Job: join six of the twelve wire ends at the rear of a motor winding into one star point, and let the other six pass untouched. 6,000 a year.

All ends are 1.6 mm wire and stand parallel to the axis. Angles count from the centre of the first wound tooth, seen from behind.

- To be joined: radius 52.24 mm at 66.7, 186.7 and 306.7°; radius 50.58 mm at 39.2, 159.2 and 279.2°.
- To pass: radius 52.24 mm at 6.7, 126.7 and 246.7°; radius 50.58 mm at 99.2, 219.2 and 339.2°. Each of these runs in a plastic bush 4.2 mm across, which belongs to the carrier behind.

The piece rests on twelve plastic cheeks between radii 53 and 55 mm. The carrier's skirt surrounds it at 57.6 mm. It comes on from behind over all the ends at once, and joints are soldered from behind. Each end carries 18.5 A, and 57.5 A for 3 s, in a winding at up to 135 °C.

A flat ring reaches all six ends in one piece. It is blanked from 1.2 mm copper and tinned, so that it solders quickly.

It spans radii 46.5 to 57 mm. That covers the cheeks it rests on and leaves 0.6 mm to the skirt. The ends that pass get 4.7 mm holes, 0.25 mm clear of their bushes all round. These holes leave the narrowest section: (10.5 - 4.7) × 1.2 = 7 mm². Even if a whole branch current went one way round, that is 2.7 A/mm², and 8 A/mm² in the short peak.

The joined ends get 1.8 mm holes, 0.2 mm over the wire, which solder can fill. Six wires never stand quite true, so each of these holes opens on the winding's side into a 90° funnel 3.2 mm across. The funnels are coined in the same die.

CAD program (CadQuery, mm):

```python
"""Star ring."""

import math
import cadquery as cq

TEETH = 12
TOOTH_W = 10
YOKE_U = 53
LINER_T = 0.25
WIRE, LAY, WIRE_PLAY, LAYER_TURNS = 1.6, 1.95, 0.07, (6, 5)  # 11 turns a tooth, laid with room for enamel and varnish
SOLDER_PLAY = 0.2
FUNNEL_D = 3.2
BAR_T = 1.2
STAR_R, BUSH_D, BUSH_PLAY = (46.5, 57), 4.2, 0.5


def polar(r, angle):
    return r * math.cos(math.radians(angle)), r * math.sin(math.radians(angle))


def turned(point, angle):
    """A point, with its corner radius if it has one, turned about the origin."""
    x, y, *radius = point
    return (*polar(math.hypot(x, y), math.degrees(math.atan2(y, x)) + angle), *radius)


def around(point, count):
    return [turned(point, 360 * k / count) for k in range(count)]


TOOTH_PITCH = 360 / TEETH


def coil_runs():
    """Where the wire lies along a tooth that points along x, in the order of winding: in from the yoke, then back out on top."""
    first_u, first_v = YOKE_U - LINER_T - WIRE_PLAY - WIRE / 2, TOOTH_W / 2 + LINER_T + WIRE_PLAY + WIRE / 2
    inner, outer = LAYER_TURNS
    rows = [(k, 0) for k in range(inner)] + [(inner - 1 - k, 1) for k in range(outer)]
    return [(first_u - row * LAY, side * (first_v + layer * LAY)) for row, layer in rows for side in (1, -1)]


COIL_START = coil_runs()[0]
COIL_FINISH = turned((coil_runs()[-1][0], -coil_runs()[-1][1]), TOOTH_PITCH)
PHASES = 3
BAR_PINS = [turned(COIL_FINISH, 2 * TOOTH_PITCH), turned(COIL_START, 8 * TOOTH_PITCH)]
PHASE_PINS = [spot for pin in BAR_PINS for spot in around(pin, PHASES)]
STAR_PINS = [turned(pin, 2 * TOOTH_PITCH) for pin in PHASE_PINS]

ring = (
    cq.Workplane("XY")
    .circle(STAR_R[1])
    .circle(STAR_R[0])
    .pushPoints(PHASE_PINS)
    .circle((BUSH_D + BUSH_PLAY) / 2)
    .extrude(BAR_T)
)

# The funnels open on the underside, where the workplane's y axis points along -y
ring = (
    ring.faces("<Z")
    .workplane(origin=(0, 0, 0))
    .pushPoints([(x, -y) for x, y in STAR_PINS])
    .cskHole(WIRE + SOLDER_PLAY, FUNNEL_D, 90)
)

result = ring
```
